Joins the piston of a prosthetic knee's air cylinder to the eye that drives it. With the knee straight, heights from the piston stack's upper face are as follows: the cylinder cap ends at 13.7 mm, with an 8 mm plain bush and an O-ring in it, and the eye block's foot is at 64.1 mm, with an M6 thread 11.5 mm deep and a clamp screw that locks it. Below the datum lie 12.6 mm of washer, magnet and piston, with a 6.1 mm hole, and then an M6 lock nut 7 mm high. The rod slides 36 mm into the cap, up to 200 mm/s, with 400 N of push or pull. Its length must be adjustable at fitting, to square up the knee. 1,000 a year.

At 400 N strength is no issue: the thinnest section, a 4.6 mm relief behind the upper thread, sees 24 MPa. The surface matters more, so I turn the rod from 303 stainless and grind it to 7.95 mm for the bush and seal.

Shoulders set the piston end. The lower stud is 21 mm long and threaded only over its last 10 mm, so that washer, magnet and most of the piston sit on plain shank and the nut clamps them against the shoulder. The body between the shoulders is 63.1 mm, which leaves a 1 mm gap under the eye block. Turning the rod in that M6 thread changes the length by 1 mm a turn.

For this there are two flats, 6 mm across and 5 mm long, right under the upper shoulder. With the rod pushed in by 36 mm they are still about 8 mm above the cap, so in use their edges never touch the seal. At assembly they do: the rod goes up through the cap from below, with the piston already on it, and the flats pass through the O-ring. The program leaves their edges sharp, which could cut it, so they must be rounded to about 0.2 mm and polished, and the rod greased, before it goes in.

The part in CadQuery (millimetres):

```python
"""Piston rod."""

import math
import cadquery as cq

KNEE_Y, KNEE_Z = 18, 262
PIVOT_Z = 98.5  # lower cylinder pivot, at y = 0
CRANK = 30  # upper cylinder pivot behind the knee axis
EYES = math.hypot(KNEE_Y + CRANK, KNEE_Z - PIVOT_Z)  # pivot to pivot, knee straight
PISTON_FOOT = 49.4
PISTON_L = 30.3
MAGNET_T = 5
ROD_D, ROD_FLATS, FLATS_L, ROD_LOW, ROD_HIGH, WASHER_T = 8, 6, 5, 21, 11, 1.6
TRUNNION_L = 20
ROD_FOOT = PISTON_FOOT + PISTON_L + MAGNET_T + WASHER_T
ROD_L = round(EYES - TRUNNION_L - 1 - ROD_FOOT, 1)


def solid(profile):
    """A round piece with no bore, from its half section through points (r, z)."""
    points = [(0, profile[0][1]), *profile, (0, profile[-1][1])]
    return cq.Workplane("XZ").polyline(points).close().revolve(360, (0, 0), (0, 1))


ROD_SHOULDER = [(3.6, 0), ((ROD_D - 0.05) / 2, 0.8)]  # the two M6 studs, each from its tip to its shoulder at z = 0
LOWER_STUD = [(2.3, -ROD_LOW), (3, 0.7 - ROD_LOW), (3, 0), *ROD_SHOULDER]
UPPER_STUD = [(2.3, -ROD_HIGH), (3, 0.7 - ROD_HIGH), (3, -1.5), (2.3, -1.5), (2.3, 0), *ROD_SHOULDER]

rod = solid(LOWER_STUD + [(r, ROD_L - z) for r, z in reversed(UPPER_STUD)])
flats = (
    cq.Workplane("XY", origin=(0, 0, ROD_L - FLATS_L))
    .pushPoints([(0, ROD_FLATS / 2 + 1), (0, -ROD_FLATS / 2 - 1)])
    .rect(ROD_D, 2)
    .extrude(FLATS_L)
)

result = rod.cut(flats)
```
